On a small router a cable chain rolls along behind the gantry, and this piece ties its moving end to the carriage. With the datum in the middle of the carriage's back face, level with the chain's top, the carriage has two M4 threads at ±8 mm, 17 mm up, and the chain's end link has its joints 54 and 69 mm to the right, centred 20 mm behind the face, with two M3 countersunk screws coming up from below at 61.5 mm, 4 mm either side of its centre line. At the right end of travel an upright stands from 28.5 mm to the right, its rear face 8 mm behind the datum face, and must be passed; chain and leads pull with less than 5 N, and 400 brackets are made a year.

The load is tiny, so reach and clearance decide the shape. One laser-cut blank of 3 mm 5052-H32 with a single bend does it, at an inside radius of 3 mm.

The upright leg is 30 mm wide and 26 mm high, with two 4.5 mm holes. The level arm starts 10 mm behind the carriage's face, so it passes the upright with 2 mm to spare. The wider root ends 15 mm from the middle, well short of the upright.

The arm is 20 mm wide and reaches 69 mm to the right, as far as the end link's outer joint. At 5 N its root sees 5 x 46.5 = 233 N mm, and 233 / 30 = 8 MPa. The M3 holes are tapped straight into the sheet, which gives six turns of thread, so no nuts are needed above the chain.

The part in CadQuery (millimetres):

```python
"""Chain bracket. Its upright leg lies on the back of the carriage block, y = 0."""

import math
import cadquery as cq

SIDES = (-1, 1)
CLEARANCE = {3: 3.4, 4: 4.5, 5: 5.5, 6: 6.6, 8: 9}
UPRIGHT_W = 150
X_Y = 120
BEAM_T = 20
CHAIN_PITCH = 15
CHAIN_BACK = 2
CHAIN_END_X = 45
CHAIN_END_SCREWS = [(CHAIN_PITCH / 2, s * 4) for s in SIDES]
BRACKET_T, BRACKET_R, BRACKET_W, BRACKET_H, BRACKET_ARM = 3, 3, 30, 26, 20  # carries the chain's end
BRACKET_SCREWS = [(s * 8, 17) for s in SIDES]
SPINDLE_X = 6
BLOCK_LEFT = -37.5
BLOCK_W = 45
BLOCK_BACK = 22

CHAIN_END = (CHAIN_END_X - SPINDLE_X - BLOCK_LEFT - BLOCK_W / 2, UPRIGHT_W + BEAM_T / 2 + CHAIN_BACK - X_Y - BLOCK_BACK)  # on the bracket
BRACKET_TAPS = [(CHAIN_END[0] + x, CHAIN_END[1] + y) for x, y in CHAIN_END_SCREWS]
BRACKET_BEND, BRACKET_CORNER = BRACKET_T + BRACKET_R, 3


def bracket_outline(start):
    """From y = start back to the arm, which passes behind the right upright."""
    half, tip, front, back = BRACKET_W / 2, CHAIN_END[0] + CHAIN_PITCH, CHAIN_END[1] - BRACKET_ARM / 2, CHAIN_END[1] + BRACKET_ARM / 2
    corners = [(-half, start), (half, start), (half, front), (tip, front), (tip, back), (-half, back)]
    return cq.Workplane("XY").polyline(corners).close()


arm = (
    bracket_outline(BRACKET_BEND)
    .extrude(BRACKET_T)
    .edges("|Z")
    .edges("not <Y")
    .fillet(BRACKET_CORNER)
    .pushPoints(BRACKET_TAPS)
    .circle(3 / 2)
    .cutThruAll()
)

outer_mid = BRACKET_BEND - BRACKET_BEND * math.sqrt(0.5)
inner_mid = BRACKET_BEND - BRACKET_R * math.sqrt(0.5)
bend = (
    cq.Workplane("YZ")
    .moveTo(BRACKET_BEND, 0)
    .threePointArc((outer_mid, outer_mid), (0, BRACKET_BEND))
    .lineTo(BRACKET_T, BRACKET_BEND)
    .threePointArc((inner_mid, inner_mid), (BRACKET_BEND, BRACKET_T))
    .close()
    .extrude(BRACKET_W / 2, both=True)
)

upright = (
    cq.Workplane("XZ")
    .moveTo(0, (BRACKET_BEND + BRACKET_H) / 2)
    .rect(BRACKET_W, BRACKET_H - BRACKET_BEND)
    .extrude(-BRACKET_T)
    .edges("|Y and >Z")
    .fillet(BRACKET_CORNER)
    .pushPoints(BRACKET_SCREWS)
    .circle(CLEARANCE[4] / 2)
    .cutThruAll()
)

result = arm.union(bend).union(upright)
```
